The lens column of a laser head is a milled box with a flat screwed lid. Dust on the lenses burns, so the joint needs a seal.
- Datum: beam axis, x to the right, z up from the head's underside, mm.
- The box's rim: x −44 to 82, z 16.8 to 305. Its opening: x −32 to 72, z 22 to 285, corner radius 10.5.
- Lid: 3 thick aluminium with the same outline, held by M3 screws at x −38 and 77, at z 26, 115, 205 and 296.
- The joint should close to 0.85.
- The lid comes off for service; the seal should survive that and shed no particles.
- Nothing may reach into the opening, where lens carriages and leads move.
- 200 a year.

At 200 a year a cutting die isn't worth its price, so the gasket is cut from 1.5 mm EPDM sponge sheet by a plotter's knife. A laser would leave soot on the edge, right beside the lenses. Solid rubber would shed less than a sponge, but it would bow the lid too far. Closing to 0.85 mm squeezes the sponge by 43%. How far the 3 mm lid bows between its eight screws is to be tested.

A sum rules out solid rubber 1 mm thick, which the joint would squeeze by 15%. Even if it could slide freely, solid EPDM (4 MPa) would take 0.15 × 4 = 0.6 MPa for that squeeze, or 7 N on each millimetre of the 12 mm side. Between screws 90 mm apart, with a strip of lid 45 mm wide to carry it (I = 100 mm⁴), the bow would be 7 × 90⁴ / (384 × 70,000 × 100) = 0.17 mm, more than the 0.15 mm squeeze. So the sheet is soft closed-cell EPDM sponge, 1.5 mm thick, with a steel spacer 6 mm across and 0.85 mm high round each screw, held in a 5.5 mm hole. The spacers are parts of their own, with a 3.2 mm bore; the column's designer is asked to add eight. The sponge presses with about 0.1 MPa, so along the sides the lid bows by about 0.03 mm, against a squeeze of 0.65 mm. The top is the worst place: its screws stand 115 mm apart, the strip of lid can tilt at both ends, and the sponge is 19 mm wide. Its full pressure would bow the lid by 5 × 1.9 × 115⁴ / (384 × 70,000 × 100) = 0.6 mm, but it eases as the lid rises, so the two settle at a bow of about 0.3 mm, with about 0.3 mm of squeeze left. Solid rubber would keep less than 0.01 mm there. Whether the sponge's cut edges shed is to be tested.

The outline follows the rim but is 0.4 mm shorter, so it doesn't stand out at top or bottom. The inside is cut 0.5 mm back from the box's opening all round, with 11 mm corners, to leave room to bulge. Solid rubber keeps its volume, so if it were cut flush, at 0.85 mm the 12 mm side would push about 1 mm into the opening. Sponge bulges far less.

The frame is 11.5 mm wide on the left, 9.5 mm on the right and only 4.5 mm at the foot. The eight 5.5 mm holes for the spacers and screws sit in the wider sides, with at least 1.75 mm of sponge around them. They also hold the limp frame in place while the lid goes on.

The model, in FreeCAD, shows the gasket without its spacers:

```python
"""Lid gasket, lying flat: x runs from the beam axis, y is the height above the head's underside, and z is the thickness."""

import FreeCAD as App
import Part
from FreeCAD import Vector


def grid(xs, ys):
    return [(x, y) for x in xs for y in ys]


HEIGHT = 320
BASE_T = 16
TOP_T = 14
CEILING = HEIGHT - TOP_T
GASKET_GAP = 1
COLUMN_SIDES = (-44, 82)
COLUMN_PAD = (120, 76, 1)  # it joins the column to the cooled base
COLUMN_ENDS = (BASE_T + 0.8 * COLUMN_PAD[2], CEILING - GASKET_GAP)
WELL_X = (-32, 72)
WELL_Z = (22, 285)
WELL_R = 10.5
COLUMN_WALLS = (-38, 77)
LID_SCREWS = grid(COLUMN_WALLS, (26, 115, 205, 296))
LID_GASKET_T, LID_GASKET_BACK = 1.5, 0.5  # soft closed-cell EPDM sponge: free thickness, and how far its inside stands back from the opening
SPACER_HOLE = 5.5  # it holds a spacer 6 across and 0.85 high, which sets the squeeze


def rounded(size, radius, thickness, at=(0, 0)):
    corner = Vector(at[0] - size[0] / 2, at[1] - size[1] / 2, 0)
    box = Part.makeBox(size[0], size[1], thickness, corner)
    uprights = [e for e in box.Edges if abs(e.CenterOfMass.z - thickness / 2) < 1e-6]
    return box.makeFillet(radius, uprights)


def span(ends):
    return ends[1] - ends[0]


def middle(ends):
    return (ends[0] + ends[1]) / 2


outline = rounded((span(COLUMN_SIDES), span(COLUMN_ENDS) - 0.4), 2, LID_GASKET_T, (middle(COLUMN_SIDES), middle(COLUMN_ENDS)))
well = rounded((span(WELL_X) + 2 * LID_GASKET_BACK, span(WELL_Z) + 2 * LID_GASKET_BACK), WELL_R + LID_GASKET_BACK, LID_GASKET_T, (middle(WELL_X), middle(WELL_Z)))
holes = [Part.makeCylinder(SPACER_HOLE / 2, LID_GASKET_T, Vector(x, y, 0)) for x, y in LID_SCREWS]
gasket = outline.cut([well] + holes)

result = gasket
Part.show(result)
```
